This is the disc at the end of a robot arm to which customers bolt their tools. Take the tool's face as zero.

Tool side, to ISO 9409-1: pitch circle 125 mm, eleven M10 threads and one 10 mm dowel hole at 30° spacing, 80 mm centring bore, 160 mm outside.

Arm side: a reducer hub 112 mm across with its face 17 mm behind zero. It has twelve M8 threads on a 98 mm circle at 30° spacing, and can be turned to any of them. Outside the hub, the reducer's case reaches to 27 mm behind zero.

A sprung feeler of 4 mm points at the rim, 10 mm behind zero, and must find one angle to set the axis.

The load is 210 kg, centred 240 mm ahead, with up to 1,500 N m of twist. We build 1,000 a year.

Two bolt circles only 13.5 mm apart in radius have to share one disc. I turn the hub screws by 15°, so that each lies between two tool holes. That leaves about 8 mm of metal between a counterbore and a thread; in line it would be 1.5 mm.

The disc is turned from tempered 42CrMo4, because tools are changed often and the M10 threads must last. It is 23 mm thick. A recess 6 mm deep centres it on the hub, and the back stays 4 mm clear of the reducer's case. The centring bore is 8 mm deep.

The M8 heads sink 9 mm, just below the tool's face. At 27 kN each they hold 12 × 27,000 × 0.15 × 0.049 = 2,380 N m by friction, against 1,500.

All holes are made in one set-up, so the dowel hole is true to the threads. A notch 2 mm deep in the rim, in line with the dowel, gives the feeler its zero.

The part in CadQuery (millimetres):

```python
"""Tool flange."""

import math
import cadquery as cq

HEAD = 13  # ISO 4762 head
CLEAR = 9
LEAD_ANGLE = 20
EDGE = 0.5
PLAY = 0.05
HUB = 112
CARRIER_CIRCLE, CARRIER_START = 98, 15
FLANGE_D, FLANGE_PILOT, FLANGE_CIRCLE = 160, 80, 125
NOTCH_D = 9.525
NOTCH_DEEP = 2
STOCK = 4


def lean(height, angle):
    return abs(height) * math.tan(math.radians(angle))


# (radius, z) corners with a chamfer on each square edge
rim, hub, bore, pilot = (FLANGE_D - PLAY) / 2, HUB / 2, 20, FLANGE_PILOT / 2
blank = (
    cq.Workplane("XZ")
    .polyline([
        (rim - EDGE, -23), (rim, -23 + EDGE), (rim, -EDGE), (rim - EDGE, 0),
        (pilot + EDGE, 0), (pilot, -EDGE), (pilot, -8),
        (bore + EDGE, -8), (bore, -8 - EDGE), (bore, -17 + EDGE), (bore + EDGE, -17),
        (hub, -17), (hub, -23 + EDGE), (hub + EDGE, -23),
    ])
    .close()
    .revolve(360, (0, 0), (0, 1))
)

# Counterbored holes for socket screws, and the tapped holes of the flange
piece = (
    blank
    .faces(">Z").workplane(origin=(0, 0, 0))
    .polarArray(CARRIER_CIRCLE / 2, CARRIER_START, 360, 12)
    .cboreHole(CLEAR, HEAD + 1, 9)
    .faces(">Z").workplane(origin=(0, 0, 0))
    .polarArray(FLANGE_CIRCLE / 2, 30, 300, 11)
    .hole(10)
)

# reamed hole, with the drill's deeper core and tip
core = 9.8 / 2
ream = (
    cq.Workplane("XZ")
    .polyline([(0, 0), (5, 0), (5, -11), (core, -11), (core, -13), (0, -13 - lean(core, LEAD_ANGLE))])
    .close()
    .revolve(360, (0, 0), (0, 1))
    .translate((FLANGE_CIRCLE / 2, 0, 0))
)

# zeroing notch in the rim
notch = (
    cq.Workplane("XY", origin=(FLANGE_D / 2 - NOTCH_DEEP + NOTCH_D / 2, 0, -14))
    .circle(NOTCH_D / 2)
    .extrude(14 + STOCK)
)

result = piece.cut(ream).cut(notch)
```
